A gripper jaw is guided and timed by this toothed rod, 6,000 of which are needed a year. From the jaw's inner face outward, its seat has a flush 1.2 mm washer with an 8.2 mm hole flattened to 6.6 mm, then a slot 9.2 x 6.4 mm down to 4.8 mm, a 6.2 mm hole, and a nut seat at 7.5 mm for a 0.5 mm spring washer and a 6 mm high M6 locknut. Inward, the rod slides in two 10 mm bushes centred 31.5 mm either side of the body's middle, and it must still reach through the 90 mm body when open. Outside each bush a dust ring wipes it, with the lip 42 mm from the middle; when closed, its tail runs through an 11 mm hole in the other jaw. The jaw face travels from 52 to 82 mm from that middle, where a pinion of module 0.8, 20 teeth and 20 degrees turns 11.3 mm from the rod's axis. The finger puts up to 8.7 N m on the rod, in the plane parallel to the pinion's axis; the teeth carry 106 N.

At full opening the body's far end lies 82 + 45 = 127 mm from the jaw, so the rod is 128.5 mm long from shoulder to tail. It is turned from cold-drawn 303 and ground to 9.96 mm. The moment gives about 105 MPa at the tooth gaps when the jaw is fully open, well below the 325 MPa yield.

Sixteen tooth gaps cover 40 mm: the 30 mm of travel and about 5 mm at each end. This length enters a bush, so a flat crest and two 45 degree bevels sink the tooth edges below the round surface. The sides that carry the moment stay round, and the teeth remain 6.7 mm wide at the pitch line.

An 8 mm neck with flats 6.32 mm apart fits the jaw's slot and keeps the teeth facing the pinion to about a degree. The M6 end is 15 mm long, 1 mm more than the nut needs. A 30 degree ramp leads the tail into the bushes.

The part in CadQuery (millimetres):

```python
"""Rack. The origin is the shoulder, level with the jaw's inner face; Z points outward through the jaw, X toward the pinion."""

from math import pi, radians, tan
import cadquery as cq

RACK_Y = 11.3
CLOSED_GAP = 104
POSE = 3.5
JAW_X = CLOSED_GAP / 2 + POSE
RUNNING_PLAY = 0.04
EDGE = 0.3
RAMP = 30  # degrees, wherever an edge passes a seal or a bush
RAMP_RUN = 1 / tan(radians(RAMP))  # length of a ramp for each mm of its height
M6 = (6, 1)
KEY_SLOT_W = 6.4
RACK_SIZE = 10
RACK_D = RACK_SIZE - RUNNING_PLAY
ROD_SPAN = 128.5  # shoulder to tail; the tail stays in its dust ring when open and passes through the other jaw when closed
SPIGOT_L = 15
THREAD_CHAMFER = 0.7
KEY_PLAY = 0.08
NECK_D, NECK_L, NECK_FLATS = 8, 4.5, KEY_SLOT_W - KEY_PLAY  # the rack's neck keys it in the jaw, its teeth square to about a degree
RACK_FLATS = 9
FLATS_L = 5
FLATS_AT = 1.5  # the flats leave the shoulder round
TAIL_CHAMFER = 0.5
SHOULDER_EDGE = 0.1  # leaves the shoulder its bearing face on the washer
MODULE, TEETH, PRESSURE_ANGLE, BACKLASH = 0.8, 20, 20, 0.03
TOOTH_PITCH, PITCH_R = pi * MODULE, MODULE * TEETH / 2
RACK_LINE = RACK_Y - PITCH_R  # from the rack's axis to its pitch line
RACK_GAPS = 16
FIRST_GAP = JAW_X - 3 * TOOTH_PITCH  # from the shoulder
TEETH_AT, TEETH_L = FIRST_GAP - TOOTH_PITCH / 2, RACK_GAPS * TOOTH_PITCH
RELIEF_OVER = 1  # past the teeth at each end, so that the pinion still clears when the jaw slightly overruns its travel
RELIEF_AT, RELIEF_L, CREST = TEETH_AT - RELIEF_OVER, TEETH_L + 2 * RELIEF_OVER, RACK_LINE + MODULE
BEVEL, BEVEL_ANGLE = 4.7, 45  # a flat crest and two bevels sink every tooth edge below the journal; the teeth stay 6.7 wide at the pitch line
BOTH = (1, -1)


def turned(*points):
    """A turned shape about Z, from (diameter, z) corners."""
    return cq.Workplane("XZ").polyline([(d / 2, z) for d, z in points]).close().revolve(360, (0, 0), (0, 1))


THREAD_END = [(0, SPIGOT_L), (M6[0] - 2 * THREAD_CHAMFER, SPIGOT_L), (M6[0], SPIGOT_L - THREAD_CHAMFER)]
RACK_NECK = [(M6[0], NECK_L), (NECK_D - 2 * EDGE, NECK_L), (NECK_D, NECK_L - EDGE), (NECK_D, 0)]


def shoulder(d):
    return [(d - 2 * SHOULDER_EDGE, 0), (d, -SHOULDER_EDGE)]


def ramped_end(d, z, size):
    """Corners at a lower end that is led into a seal or a seat."""
    return [(d, z + size * RAMP_RUN), (d - 2 * size, z), (0, z)]


def spanner_flats(across, z, length):
    """The cutter for two flats, square to Y, from z down."""
    return (
        cq.Workplane("XY", origin=(0, 0, z - length / 2))
        .pushPoints([(0, side * (across + RACK_SIZE) / 2) for side in BOTH])
        .box(RACK_SIZE, RACK_SIZE, length)
    )


def ramped_flat(angle, height, z, length):
    """The cutter for a flat at that height from the axis and that angle from +X, from z down, with a ramp at each end."""
    return (
        cq.Workplane("XZ")
        .polyline([(height, z), (height, z - length), (height + 1, z - length - RAMP_RUN), (height + 1, z + RAMP_RUN)])
        .close()
        .extrude(RACK_SIZE / 2, both=True)
        .rotate((0, 0, 0), (0, 0, 1), angle)
    )


rack = (
    turned(*THREAD_END, *RACK_NECK, *shoulder(RACK_D), *ramped_end(RACK_D, -ROD_SPAN, TAIL_CHAMFER))
    .cut(spanner_flats(NECK_FLATS, NECK_L, NECK_L))
    .cut(spanner_flats(RACK_FLATS, -FLATS_AT, FLATS_L))
)

# the toothed length is relieved, so that only the smooth two thirds of its circumference touch a bush
for angle, height in ((0, CREST), (BEVEL_ANGLE, BEVEL), (-BEVEL_ANGLE, BEVEL)):
    rack = rack.cut(ramped_flat(angle, height, -RELIEF_AT, RELIEF_L))

# the tooth gaps open toward +X
half, slope, deep = (TOOTH_PITCH / 2 + BACKLASH) / 2, tan(radians(PRESSURE_ANGLE)), 1.25 * MODULE
gap = (
    cq.Workplane("XZ")
    .polyline([(-deep, deep * slope - half), (deep, -deep * slope - half), (deep, deep * slope + half), (-deep, half - deep * slope)])
    .close()
    .extrude(RACK_SIZE / 2, both=True)
)
for k in range(RACK_GAPS):
    rack = rack.cut(gap.translate((RACK_LINE, 0, -FIRST_GAP - k * TOOTH_PITCH)))

result = rack
```
